The right wall of a laboratory freezer encloses poured insulation up to the roof and the machine bay above it. Measured right from the middle, back from the front face and up from the underside, its outside is at 713.5 mm, the roof at 1706 up and the top at 1991; the door-opening frame starts at 674, the magnetic door seal lands at 688, the back panel lies at 786.2 with 3.2 mm rivets at 700 right, 106, 606, 1106 and 1606 up, and an M6 hinge screw passes at 692, 14 up. M4 screws at 662 right, 24 and 764 back, hold two cross rails under its top, the front one carrying a fascia whose 0.8 mm edge shuts 2.1 mm behind the front; a 5 mm hinge plate enters over the roof from the front, raised 20 mm, and a control box reaching 673 is lowered between the rails; 1,500 a year.

One sheet runs the full height, so there is no outside joint at the roof line. It is 0.8 mm steel DC01, because the door's magnet must hold on its front return, and it is powder-coated. Laser cutting and bending suit 1,500 a year without a press tool. Left square, the cut edges would cut hands in the machine bay and hold little powder, so all of them are broken by 0.2 mm on both faces before bending and coating. The model draws them square and carries this as a note.

The front return runs from 674 to 713.5 mm and puts flat steel under the seal. Its bend has a 4 mm inside radius; the rounded corner falls back just far enough for the fascia's edge to come to rest 2.1 mm behind the front. The rear return is 25 mm wide and takes the four back-panel rivets.

Just above the roof the front return is cut away for 28 mm. The hinge plate needs 5 + 20 = 25 mm to enter raised and then drop.

At the top, the flange reaches in to 650 mm only at the two rails, where it takes their screws. Between them it is cut back to 18 mm, ending at 695.5 mm, so the control box passes.

The model, in OpenSCAD:

```openscad
// Right side. The origin is on the floor, in the cabinet's middle, 80 in front of the front face and 144 below the underside.
// Break all laser-cut edges by 0.2 on both faces, before bending and coating; they are drawn square.

$fn = 96;

WIDTH = 1427;
DEPTH = 867;
HEIGHT = 2135;
SIDE = WIDTH / 2;
FACE = 80;    // front of the foamed body
BASE = 144;   // underside of the foamed body
ROOF = 1850;  // top of the foamed body
SKIN = 0.8;
LAP = 25;
EDGE_R = 4;
REAR = DEPTH - SKIN;  // the flanges that the back is riveted on
BAY = 367;
MID = 1000;
OPEN_W = 534;
BREAKER_W = 40;
JAMB = BAY + OPEN_W / 2 + BREAKER_W;
CLEAR = 4.5;
RIVET_HOLE = 3.3;
SIDE_RIVETS = [for (z = [-750, -250, 250, 750]) [700, DEPTH, MID + z]];
HINGE_X = 657;
HINGE_Z = 158;
HINGE_PITCH = 35;
TIE_X = 662;
TIE_YS = [104, 844];
TIE_W = 40;

ALONG_Y = [90, 0, 0];
LOW_SCREW = [HINGE_X + HINGE_PITCH, FACE, HINGE_Z];

function about(middle, size) = [middle - size / 2, middle + size / 2];

// Unit normal to the left of the line from a to b
function left(a, b) = [a.y - b.y, b.x - a.x] / norm(b - a);

// Arcs of the given radius round the bend centres, which lie inset from both faces
function bends(points, inset, radius, steps) = [
    for (i = [1 : len(points) - 2])
        let (
            m = left(points[i - 1], points[i]),
            n = left(points[i], points[i + 1]),
            centre = points[i] + (m + n) * inset,
            start = atan2(-m.y, -m.x)
        )
        for (k = [0 : steps])
            let (a = start + 90 * k / steps)
            centre + radius * [cos(a), sin(a)]
];

function reverse(v) = [for (i = [len(v) - 1 : -1 : 0]) v[i]];

module block(xs, ys, zs) {
    translate([xs[0], ys[0], zs[0]])
        cube([xs[1] - xs[0], ys[1] - ys[0], zs[1] - zs[0]]);
}

module holes(d, places, turn = [0, 0, 0], length = 20) {
    for (p = places)
        translate(p)
            rotate(turn)
                cylinder(d = d, h = length, center = true);
}

// Sheet t thick, to the left of the points, bent 90 degrees left at each of them to the inside radius r
module fold(points, t, r) {
    last = len(points) - 1;
    steps = $fn / 4;
    polygon(concat(
        [points[0]],
        bends(points, r + t, r + t, steps),
        [points[last], points[last] + t * left(points[last - 1], points[last])],
        reverse(bends(points, r + t, r, steps)),
        [points[0] + t * left(points[0], points[1])]
    ));
}

difference() {
    union() {
        translate([0, 0, BASE])
            linear_extrude(height = HEIGHT - 2 * SKIN - BASE)
                fold([[JAMB, FACE], [SIDE, FACE], [SIDE, REAR], [SIDE - LAP, REAR]], SKIN, EDGE_R);

        translate([0, DEPTH - 7, 0])
            rotate([90, 0, 0])
                linear_extrude(height = DEPTH - FACE - 14)
                    fold([[SIDE, ROOF], [SIDE, HEIGHT], [TIE_X - 12, HEIGHT]], SKIN, SKIN);
    }

    // leaves an ear for each tie rail
    block([0, SIDE - 18], [TIE_YS[0] + TIE_W / 2, TIE_YS[1] - TIE_W / 2], about(HEIGHT, 4));

    // the top hinge passes here
    block([0, SIDE + 1], about(FACE, 12), [ROOF, ROOF + 28]);

    holes(CLEAR, [for (y = TIE_YS) [TIE_X, y, HEIGHT]]);
    holes(RIVET_HOLE, SIDE_RIVETS, ALONG_Y);
    holes(6.6, [LOW_SCREW], ALONG_Y);
}
```
